Each toy robot rolls on two of these, so 200,000 are needed a year. Distances are along the axle from its middle. The axle is steel, 2 mm across and knurled, and ends at 14.5 mm. Its bearing rib has its outer face at 10.05 mm and reaches past the wheel's edge above the axle. The tyre is a soft ring, 4 mm wide with a 17.5 mm bore, to be stretched on by about 3 %; it must sit from 10.5 to 14.5 mm and gives a tread 22 mm across. A cover under the wheel has a window from 10.2 to 16 mm. A child pressing on the robot puts 29 N on the wheel, and the drive brings up to 55 mN m. It runs on indoor floors.

The wheel must grip a knurled axle for good and hold a soft tyre. I mould it in polypropylene, which is cheap and tough enough to be pressed on a knurl without splitting.

The bore is 1.95 mm and blind. Its floor meets the axle's end at 14.5 mm, which places the wheel without a gauge, and a 1 mm cap covers the steel. The hub is 4.6 mm across and starts at 10.25 mm, 0.2 mm off the bearing rib, so it also limits the axle's end play.

The rim is 18 mm across and stretches the tyre by 3 %. A 20 mm flange on the outer side stops the tyre, which goes on from the inner side. Once fitted, the bearing rib is only 0.45 mm from the tyre's free edge, so it can't creep off. Rim, web and flange are 1 to 1.5 mm thick, and the inner side is open, so that the wheel cools evenly and stays round.

The model, in build123d:

```python
"""Drive wheel. Its origin is the middle of its width, 13 mm from the axle's middle; its flange faces +z, which is outward."""

from build123d import *

THIN = 1.5  # web
TRACK = 26
SHAFT = 2.0
PRESS = SHAFT - 0.05
CHAMFER = 0.3  # lead-in of a bore
CAP = 1.0  # closes the bore of the wheel, which is pressed on until it meets the axle's end
HUB = 4.6
DRUM_RIB_X = 9.4
WHEEL_W = 5
RIM_D = 18
RIM_FLANGE = (20, 1)
DRUM_RIB, END_FLOAT = 1.3, 0.2  # thickness of the bearing rib, and how far the hub stands off it


def revolved(profile):
    with BuildPart() as part:
        with BuildSketch(Plane.XZ):
            Polygon(*profile, align=None)
        revolve(axis=Axis.Z)
    return part.part


r, w, (flange, flange_w) = RIM_D / 2, WHEEL_W / 2, RIM_FLANGE
hub = DRUM_RIB_X + DRUM_RIB / 2 + END_FLOAT - TRACK / 2

result = revolved([(PRESS / 2 + 0.2, hub), (HUB / 2, hub), (HUB / 2 + 0.1, w - THIN), (r - 1.4, w - THIN), (r - 1.3, -w), (r - 0.3, -w), (r - 0.04, 0.4 - w), (r, w - flange_w),
                 (flange / 2, w - flange_w), (flange / 2 - 0.2, w), (0, w), (0, w - CAP), (PRESS / 2, w - CAP), (PRESS / 2, hub + CHAMFER)])
```
